Removable steel panels stand off a control cabinet's wall, and an M6 screw near each corner pulls them in. Something round each screw must stop the 1.5 mm panel from bowing and set its distance, so that the door seal behind it is pressed evenly. The gap between the panel's inner face and the wall is 23.5 mm.

The panel's hole is 6.6 mm; in the wall sits a threaded insert in an 8.7 mm hole, below the surface on this side. A screw may pull with 3 kN. The part must stay with the panel when that is taken off, and it must stand splashes. Eight go into each station, 1,200 a year.

A plain sleeve round the screw does the whole job, so I saw it from S235 tube, 14 mm outside and 8 mm inside. Mild steel can be welded to the back of the panel, which keeps the sleeve with it, and both are then powder-coated together.

Length is the one size that matters: 23.5 mm, the gap itself. The screw then clamps metal to metal, and the seal gets its set squeeze however hard someone turns.

The 8 mm bore leaves the M6 screw 1 mm all round, which forgives a sleeve welded slightly off centre. Outside, 14 mm reaches 2.6 mm past the edge of the insert's hole, so the sleeve also bears on the wall's own sheet. The section is 104 mm², and 3 kN stresses it to 29 MPa, far below what the steel can take.

CAD program (CadQuery, mm):

```python
"""Panel spacer."""

import cadquery as cq

LEAF_T = 1.5
LEAF_OUT = 25
PANEL_SPACER = (14, 8)

outer, inner = PANEL_SPACER

spacer = (
    cq.Workplane("XY")
    .circle(outer / 2)
    .circle(inner / 2)
    .extrude(LEAF_OUT - LEAF_T)
)

result = spacer
```
